- Stands three upright aluminium profiles on a robot's deck; lamps and markers hang on them.
- Coordinates on the deck's top, x along it, y toward its edge.
- Two 20 x 60 profiles, long side along x, are centred at (−104, −30) and (28, −30). Each has M6 threads 20 mm either side of its middle.
- One 20 x 80 profile, long side along y, is centred at (132, 0), with M6 threads 30 mm either side.
- The 15 mm aluminium deck has M6 threads at x = −124, −16 and 92, all at y = 16.
- Free room: y from −57 (a lift) to 48 (the deck's edge).
- Someone may push with 100 N in any direction, 756 mm above the deck.
- Damp greenhouse; 20 needed a year.

The push decides: 100 N x 0.756 m = 76 N m at the deck. Toward the deck's edge the plate tips about its own rim, 26 mm from the three deck screws. Each then pulls 76/0.026/3, or just under 1 kN, which an M6 thread in aluminium holds.

A flat plate does the job. I cut it by laser from 12 mm 6061-T6, 292 x 84 mm, so that it lies under all three profiles. The holes are drilled and countersunk on the mill, and tumbling takes off the sharp edges. It stays bare, as 6061 bears damp air.

The six profile screws come from below, with heads sunk flush, so the plate lies flat on the deck. They must go in first. The three deck screws therefore come from above, through plain 6.6 mm holes beside the profiles, where a key still reaches them.

The part in CadQuery (millimetres):

```python
"""Post foot. The plate's middle is the origin, so the deck's top lies at z = -6; the places below are counted from the deck's middle."""

import cadquery as cq

POST_T = 20
POST_W = 60
END_POST_W = 80
POST_Y = 232
POSTS_X = (252, 384)
END_POST_X = 488
POST_PLATE, POST_PLATE_X = (292, 84, 12), 356
POST_SCREWS = [(x + s * (POST_W - POST_T) / 2, POST_Y + POST_T / 2) for x in POSTS_X for s in (-1, 1)] + [(END_POST_X, POST_Y + y) for y in (POST_T / 2, END_POST_W - POST_T / 2)]
POST_PLATE_Y = POST_Y + END_POST_W / 2
POST_FOOT_SCREWS = [(x, POST_Y + 56) for x in (232, 340, 448)]
CLEAR = {2.5: 2.9, 3: 3.4, 4: 4.5, 5: 5.5, 6: 6.6, 8: 9, 12: 13}


def make_post_foot():
    plate = cq.Workplane("XY").box(*POST_PLATE).edges("|Z").fillet(2)

    # The screws of the posts are sunk in the underside, where the local y runs along -Y.
    plate = (
        plate.faces("<Z")
        .workplane(origin=(0, 0, 0))
        .pushPoints([(x - POST_PLATE_X, POST_PLATE_Y - y) for x, y in POST_SCREWS])
        .cskHole(CLEAR[6], 2 * 1.12 * 6, 90)
    )

    return (
        plate.faces(">Z")
        .workplane(origin=(0, 0, 0))
        .pushPoints([(x - POST_PLATE_X, y - POST_PLATE_Y) for x, y in POST_FOOT_SCREWS])
        .hole(CLEAR[6])
    )


result = make_post_foot()
```
